Behind the drive end of a linear slide, a motor and its short belt need a box that is closed by a flat plate on each side. From the drive shaft's axis, 26 mm above the mounting face, and from the slide's middle: the belt runs 41 to 51 mm to the near side, round radii of 21 mm at the axis and 11 mm at the motor's axis, 79.6 mm behind; the screw in the drive shaft's end reaches 56 mm near; the motor, 40 mm square, reaches from 28 mm near to 43 mm far, with two 6 mm leads on its front. A steel plate, whose inner face lies 33 mm to the near side, carries the box by 3.4 mm holes 29.5 mm behind, 13 mm up and down, and 117 mm behind at axis height. The plate lies inside the box: it is 3 mm thick and 43 mm high, with 6.5 mm chamfers at its corners, and runs from 19 mm before the axis to 115 mm behind, with an ear, 16 mm high, that goes on to 122 mm. From 33 mm near to the far side, the slide's end housing fills the space up to 25 mm behind the axis; beyond 33 mm near, it ends 26.5 mm before the axis; payloads may overhang the box 32 mm above the axis. Needed: 2,000 a year.

Seen from the side, belt and motor share one outline, so the box is an extrusion that runs across the slide, cut 118 mm long. A casting that deep would need about 2 mm of draft on each wall, in a box with little height to spare.

The section is 151 x 49 mm with 2.5 mm walls. Inside it is 44 mm high, which leaves 0.5 mm over the steel plate, 1 mm over the belt and 2 mm over the motor. Its top lies 24.5 mm above the axis, 7.5 mm below any payload.

A 3 mm web divides the section. In front of it, the mill removes 91 mm of the length, where the end housing stands, and the box becomes L-shaped. On the near side the web itself is cut away for the belt.

Beads in the corners, on the web and on a rear rib are tapped M3, 8 mm deep. They take the steel plate and both closing plates without loose nuts.

CAD program (CadQuery, mm):

```python
"""Motor cover. Drawn along its extrusion: x back from the box's front, 26 mm before the drive shaft's axis, y up from that axis,
z from the far end, 58 mm from the slide's middle, toward the near side.

The constants are places on the slide: x from its free end, with the drive shaft at 817, y from its middle toward the far side,
z up from the mounting face.
"""

import math
import cadquery as cq

LENGTH = 942
EDGE_R = 3
NOTCH_EDGE = -33  # y of the step in the motor box
AXIS_Z = 26
BOX_X = 791
BOX_Y = (-60, 58)
BOX_Z = (1.5, 50.5)
BOX_STEP_X = 842.5
BOX_SCREW_X, WEB_SCREW_X, BOX_SCREW_DZ = (797.5, 932), 846.5, 21  # a screw in each corner of both plates
BOX_WALL, BOX_WEB, BEAD_D, WEB_SCREW_DZ, RIB_SCREW_X = 2.5, 3, 7, 13, 934
PITCH = {2.5: 0.45, 3: 0.5, 4: 0.7, 6: 1}
DRILL_POINT = 140
SIDES = (-1, 1)
UP = (0, 0, 1)
DOWN = (0, 0, -1)


def slope(degrees):
    return math.tan(math.radians(degrees))


NEAR_SCREWS = [(x, AXIS_Z + s * BOX_SCREW_DZ) for x in BOX_SCREW_X for s in SIDES]
WEB_SCREWS = [(WEB_SCREW_X, AXIS_Z + s * WEB_SCREW_DZ) for s in SIDES]
FAR_SCREWS = [(x, AXIS_Z + s * BOX_SCREW_DZ) for x in (WEB_SCREW_X, BOX_SCREW_X[1]) for s in SIDES]
COVER_SCREWS = WEB_SCREWS + [(RIB_SCREW_X, AXIS_Z)]


def block(x, y, z):
    return cq.Workplane(origin=(x[0], y[0], z[0])).box(x[1] - x[0], y[1] - y[0], z[1] - z[0], centered=False)


def drill_depth(d, thread):
    return thread + 3 * PITCH[d]


def tapped(d, thread, mouths, along):
    """Blind threads, drilled three pitches deeper."""
    r, depth = (d - PITCH[d]) / 2, drill_depth(d, thread)
    hole = (
        cq.Workplane("XZ")
        .polyline([(0, 0), (d / 2, 0), (d / 2, thread), (r, thread), (r, depth), (0, depth + r / slope(DRILL_POINT / 2))])
        .close()
        .revolve(360, (0, 0, 0), (0, 1, 0))
    )
    if along == DOWN:
        hole = hole.rotate((0, 0, 0), (1, 0, 0), 180)
    return cq.Workplane().pushPoints(mouths).eachpoint(lambda loc: hole.val().moved(loc), useLocalCoordinates=True)


def on_box(places):
    return [(x - BOX_X, z - AXIS_Z) for x, z in places]


BOX_THREAD, WEB_RELIEF = 8, 1

length, notch, step, h = BOX_Y[1] - BOX_Y[0], BOX_Y[1] - NOTCH_EDGE, BOX_STEP_X - BOX_X, (BOX_Z[1] - BOX_Z[0]) / 2
depth, inner, rib_x = LENGTH - BOX_X, h - BOX_WALL, RIB_SCREW_X - BOX_X


def rounding_profile(z):
    r, top = EDGE_R - 0.01, h + 0.01
    bend = r * (1 - math.sqrt(0.5))
    return (
        cq.Workplane(origin=(step - 1, 0, z))
        .moveTo(0, h - EDGE_R)
        .lineTo(1, h - EDGE_R)
        .lineTo(1, top - r)
        .threePointArc((1 + bend, top - bend), (1 + r, top))
        .lineTo(EDGE_R + 1, top)
        .lineTo(EDGE_R + 1, h + 1)
        .lineTo(0, h + 1)
        .close()
    )


# a rounded edge along the step, with the cutter's run-out
run_out = notch - EDGE_R - 1
rounding = rounding_profile(0).extrude(run_out).union(rounding_profile(run_out).revolve(360, (0, 0, 0), (0, 1, 0)))

cover = block((0, depth), (-h, h), (0, length)).edges("|Z").fillet(EDGE_R)
for u0, u1 in ((BOX_WALL, step), (step + BOX_WEB, depth - BOX_WALL)):
    cover = cover.cut(block((u0, u1), (-inner, inner), (0, length)).edges("|Z").fillet(0.5))

cover = (
    cover
    .union(cq.Workplane().pushPoints(on_box(NEAR_SCREWS)).circle(BEAD_D / 2 - 0.2).extrude(length))
    .union(  # each takes a screw of the steel plate and one of the far closing plate
        cq.Workplane()
        .pushPoints([(WEB_SCREW_X - BOX_X, s * (WEB_SCREW_DZ + BOX_SCREW_DZ) / 2) for s in SIDES])
        .slot2D(BOX_SCREW_DZ - WEB_SCREW_DZ + BEAD_D - 0.4, BEAD_D - 0.4, 90)
        .extrude(length)
    )
    .union(cq.Workplane().center(rib_x, 0).circle(BEAD_D / 2).extrude(length))
    .union(block((rib_x, depth - BOX_WALL / 2), (-BEAD_D / 2, BEAD_D / 2), (0, length)))  # the rib on the rear wall
    .cut(block((0, step), (-h, h), (0, notch)))
    .cut(block((step - WEB_RELIEF, step + BOX_WEB + BEAD_D), (-inner, inner), (notch, length)))  # the short belt's way
    .cut(block((rib_x - BEAD_D, depth - BOX_WALL), (-BEAD_D, BEAD_D), (notch, length)))  # the seat of the steel plate's ear
    .cut(rounding)
    .cut(rounding.mirror("XZ"))
    .cut(tapped(3, BOX_THREAD, [(u, v, length) for u, v in on_box(NEAR_SCREWS)], DOWN))
    .cut(tapped(3, BOX_THREAD, [(u, v, notch) for u, v in on_box(COVER_SCREWS)], DOWN))
    .cut(tapped(3, BOX_THREAD, [(u, v, 0) for u, v in on_box(FAR_SCREWS)], UP))
)

result = cover
```
